The right side of our dividing head's housing is open for fitting and resetting the optics, and needs closing against oil splash and iron dust. Measure from the housing's front face and its sole. The side is 250 mm long and 245 mm high, with 2.5 mm chamfers along its edges. It has two openings, from 21 to 137 mm and from 147 to 229 mm, both 21 to 227 mm high. The 10 mm web between them keeps the worm's grease out of the optical room. Eight tapped M4 holes surround the openings: at 37, 142 and 213 mm, each 16 and 232 mm high, and at 16 and 234 mm, both 146 mm high. A 1 mm cork gasket lies on the face. With the cover on, a user must reach the lamp, whose axis meets the face at 98 mm, 101 mm high, and grease the worm at 170 mm, 100 mm high. Use bought rubber caps made for a 56 mm hole in 3 mm sheet. There is no load beyond the gasket's pressure. We build 200 heads a year.

A flat plate is enough, laser cut from aluminium sheet and painted. The caps decide its thickness, 3 mm. At 230 by 228 mm it overlaps the openings by 11 mm all round, which gives the gasket its seat, and still lies inside the housing's edges.

Eight 4.5 mm holes take M4 screws along that border. Two of them sit at the top and bottom of the web, so that the gasket is also pressed there, against grease creeping across into the optics.

Two 56 mm ports serve the two rooms. The front one is centred at 98 mm, on the lamp. The rear one is at 180 mm, although the worm is at 170 mm: centred on the worm, its edge would fall at 142 mm, on the web. Moved back 10 mm, it clears the web by 5 mm and still shows the worm. Lamp changes and greasing therefore leave the plate and its gasket undisturbed.

CAD program (OpenSCAD, mm):

```openscad
// Service cover, seen from outside. The origin is the plate's middle,
// 125 mm behind the housing's front face and 124 mm above its sole.
// x runs to the rear, y up, and z outward from the gasket.

$fn = 96;

HEAD_L = 250;
PARTITION = [137, 147];
COVER_L = 230;
COVER_H = 228;
COVER_R = 6;
COVER_SCREWS = [
    for (u = [-88, 88], v = [-108, 108]) [u, v],
    [-109, 22],
    [109, 22]
];
SERVICE_T = 3;
PORT_D = 56;
PORTS = [[-27, -22], [55, -22]];
SERVICE_SCREWS = [
    each COVER_SCREWS,
    for (i = [0, 1]) [(PARTITION[0] + PARTITION[1] - HEAD_L) / 2, COVER_SCREWS[i][1]]
];

module service_blank() {
    difference() {
        offset(r = COVER_R)
            square([COVER_L - 2 * COVER_R, COVER_H - 2 * COVER_R], center = true);
        for (pos = SERVICE_SCREWS)
            translate(pos) circle(r = 2.25);
        children();
    }
}

module service_ports() {
    for (pos = PORTS)
        translate(pos) circle(d = PORT_D);
}

linear_extrude(height = SERVICE_T)
    service_blank() service_ports();
```
